On each side of a tape track, one of these carries the air cylinder and the two guide columns of a heated sealing blade; 80 a year. Measured outward from the pockets' line and down from the rail's top, the rail's side face is at 22 mm, with M3 threads 53 mm apart and 5 mm down; the column feet, 8.03 mm across, stand 38 mm apart at 40.5 mm; a lifting spring stands level with the rail's top round a 6 mm rod at 44 mm; and the 29 mm square cylinder on the same axis hangs with its top face 10 mm down, held by two M3 screws from below, 20 mm apart at 34 mm. The tape pushes the blade back with 70 N at 4 mm, which loads the columns with 70 x 40 = 2.8 N m, and a hood opening limits the length along the tape to 66 mm.

One plate of 6061-T6, 62 x 31.5 x 10 mm, is milled and anodised. It bolts to the rail's side, so the sealing force closes through rail and base and does not load the table.

The columns are pressed into 8 mm holes through the full 10 mm. Each passes on 1.4 N m, and the peak pressure in its hole is about 6 x 1,400 / (8 x 10²) = 10.5 MPa, far below what the aluminium bears.

The rail screws enter from the outer face, through holes with 8 mm deep counterbores. The blade's push acts 18 mm inside the rail's face, 1.26 N m on this joint. With the lower edge as pivot, 5 mm under the screws, each screw takes 1,260 / 5 / 2 = 126 N, which an M3 holds easily.

A 6.6 mm hole clears the rod, and two M3 threads beside it hold the cylinder underneath.

The part in build123d (millimetres):

```python
"""Sealer base."""

from functools import cache
from build123d import *

UP = (0, 0, 1)
LEFT = (-1, 0, 0)
RIGHT = (1, 0, 0)
FRONT = (0, -1, 0)
BACK = (0, 1, 0)
BELOW = (Align.CENTER, Align.CENTER, Align.MAX)
CUT = Mode.SUBTRACT
DRILL_POINT = 0.3  # of 118 degrees, in diameters
CLEAR = {3: 3.4, 4: 4.5, 5: 5.5, 6: 6.6, 8: 9, 10: 11}
COUNTERBORE = {3: 6, 4: 8, 5: 10, 6: 11, 8: 15, 10: 17}
TRACK_HALF = 22
SEAL_W = 62
SEAL_REACH = 53.5
SEAL_BASE_T, SEAL_BASE_SCREWS, SEAL_BASE_SINK = 10, (-26.5, 26.5), 8
COLUMNS = [(-19, 40.5), (19, 40.5)]
COLUMN_D = 8
CYLINDER_Y = 44
CYLINDER_SCREWS = [(-10, -10), (10, -10)]
LINK_D = 6


def seat(point, out):
    """A place at a point, with z along out; y stays upright where it can."""
    across = {LEFT: FRONT, RIGHT: BACK, BACK: LEFT}.get(out, RIGHT)
    return Location(Plane(origin=point, x_dir=across, z_dir=out))


def seats(points, out):
    return [seat(point, out) for point in points]


def level(points, z, out=UP):
    return seats([(x, y, z) for x, y in points], out)


def pair(apart):
    return (-apart / 2, apart / 2)


def block(x0, x1, y0, y1, z0, z1, mode=Mode.ADD):
    """A box between two values on each axis."""
    with Locations(((x0 + x1) / 2, (y0 + y1) / 2, (z0 + z1) / 2)):
        Box(abs(x1 - x0), abs(y1 - y0), abs(z1 - z0), mode=mode)


def drill(places, d, depth, pointed=False):
    with Locations(*places):
        Cylinder(d / 2, depth, align=BELOW, mode=CUT)
        if pointed:
            with Locations((0, 0, -depth)):
                Cone(0, d / 2, DRILL_POINT * d, align=BELOW, mode=CUT)


def tap(places, thread, depth):
    drill(places, thread, depth)


def clear(places, thread, depth, sink=0):
    """Clearance holes, counterbored for cap screws if sink is given."""
    drill(places, CLEAR[thread], depth)
    if sink:
        drill(places, COUNTERBORE[thread], sink)


@cache
def make_sealer_base():
    with BuildPart() as base:
        block(*pair(SEAL_W), TRACK_HALF, SEAL_REACH, -SEAL_BASE_T, 0)
        drill(level(COLUMNS, 0), COLUMN_D, SEAL_BASE_T)
        drill([Pos(0, CYLINDER_Y)], CLEAR[LINK_D], SEAL_BASE_T)
        tap(level([(x, CYLINDER_Y + y) for x, y in CYLINDER_SCREWS], 0), 3, SEAL_BASE_T)
        clear(seats([(x, SEAL_REACH, -SEAL_BASE_T / 2) for x in SEAL_BASE_SCREWS], BACK), 3, SEAL_REACH, SEAL_BASE_SINK)
    return base.part


result = make_sealer_base()
```
